- Job: tie together the lower edges of a humanoid robot's chest plate and back frame, and carry the battery's plastic holder.
- Datum: midway between the two plates, at the height of their screw holes.
- Plates: inner faces 31 mm apart. Each has 2.2 mm holes at x ±7.5. The back one also has a 2 mm peg, 0.5 mm high, at x 0, 0.3 mm up.
- Holder: its flat underside lies 3 mm up. A rib along its rear reaches 1.2 mm lower, with its back face 1.1 mm from the back frame. The rib must stop the holder from sliding out rearward.
- Servos stand on both sides, 22 mm apart, from 3.5 mm below the datum upward. Leads pass below, centred 7 mm down.
- Load: a 75 g battery, and a thumb that presses the holder's latch.
- 2,000 a year.

A shallow U of 1 mm 5052 does both jobs. Its floor keeps the plates apart, and its two flanges take the screws. It is 21.6 mm wide, which leaves 0.2 mm to the servo on each side.

The flanges are 8 mm high, so their upper edges lie at the holder's underside and carry it clear of the screws. The holder's rib drops in front of the rear flange with 0.1 mm of play, so a pull on the battery ends at that flange.

Each flange has two tapped holes with collars drawn inward, for 1.8 mm of M2 thread, and a 2.1 mm peg hole between them. Both flanges are alike, so the tray fits either way round. The underside lies 5 mm below the screws, above the leads.

At 2,000 a year a die of its own is hard to justify. The blank is punched on a turret, which also forms the collars, and folded on a brake.

The part in FreeCAD (millimetres):

```python
"""Battery tray. Joins the lower edges of chest plate and back frame, and carries the battery holder; z = 0 is its underside"""

import FreeCAD as App
import Part
from FreeCAD import Vector

T = 1.0  # frames and brackets; the inside radius of every bend is one thickness
M2 = 2.0
M3 = 3.0
COLLAR_H = {M2: 0.8, M3: 1.3}  # all that the metal of a tapped hole gives: threads in sheet are 0.9 diameters long
PEG_HOLE = 2.1
SERVO_H = 31.0
DEPTH = SERVO_H / 2
TRAY_W, TRAY_Z, TRAY_H, TRAY_SCREW, TRAY_PEG = 21.6, -12.0, 8.0, (7.5, -7.0), (0, -6.7)


def bend(shape, z, radius):
    """Rounds the edges along x at height z."""
    edges = [e for e in shape.Edges if e.BoundBox.XLength > TRAY_W / 2 and abs(e.CenterOfMass.z - z) < 0.01]
    return shape.makeFillet(radius, edges)


def holes(points, d):
    """Drills for round holes (x, z) through both walls."""
    return [Part.makeCylinder(d / 2, 2 * DEPTH + 2 * T, Vector(x, -DEPTH - T, z), Vector(0, 1, 0)) for x, z in points]


def collars(y, points, d=M2, t=T):
    """The collars of tapped holes, undrilled, on the inside of a wall at y; they point toward y = 0."""
    return [Part.makeCylinder((d + t) / 2, COLLAR_H[d], Vector(x, y, z), Vector(0, -y, 0)) for x, z in points]


def mirrored(points):
    return [(s * x, z) for x, z in points for s in (-1, 1)]


drawn = True

tapped = mirrored([(TRAY_SCREW[0], TRAY_SCREW[1] - TRAY_Z)])

# floor and walls
tray = Part.makeBox(TRAY_W, 2 * DEPTH, TRAY_H, Vector(-TRAY_W / 2, -DEPTH, 0))
tray = tray.cut(Part.makeBox(TRAY_W + 2 * T, 2 * (DEPTH - T), TRAY_H, Vector(-TRAY_W / 2 - T, T - DEPTH, T)))
tray = bend(tray, 0, 2 * T)
tray = bend(tray, T, T)

# upper corners of the walls
corners = [e for e in tray.Edges
           if abs(e.CenterOfMass.z - TRAY_H) < 0.01 and abs(abs(e.CenterOfMass.x) - TRAY_W / 2) < 0.01]
tray = tray.makeFillet(1, corners)

if drawn:
    for s in (-1, 1):
        tray = tray.fuse(collars(s * (DEPTH - T), tapped))

tray = tray.cut(holes(tapped, M2) + holes([(TRAY_PEG[0], TRAY_PEG[1] - TRAY_Z)], PEG_HOLE))

result = tray.removeSplitter()
Part.show(result)
```
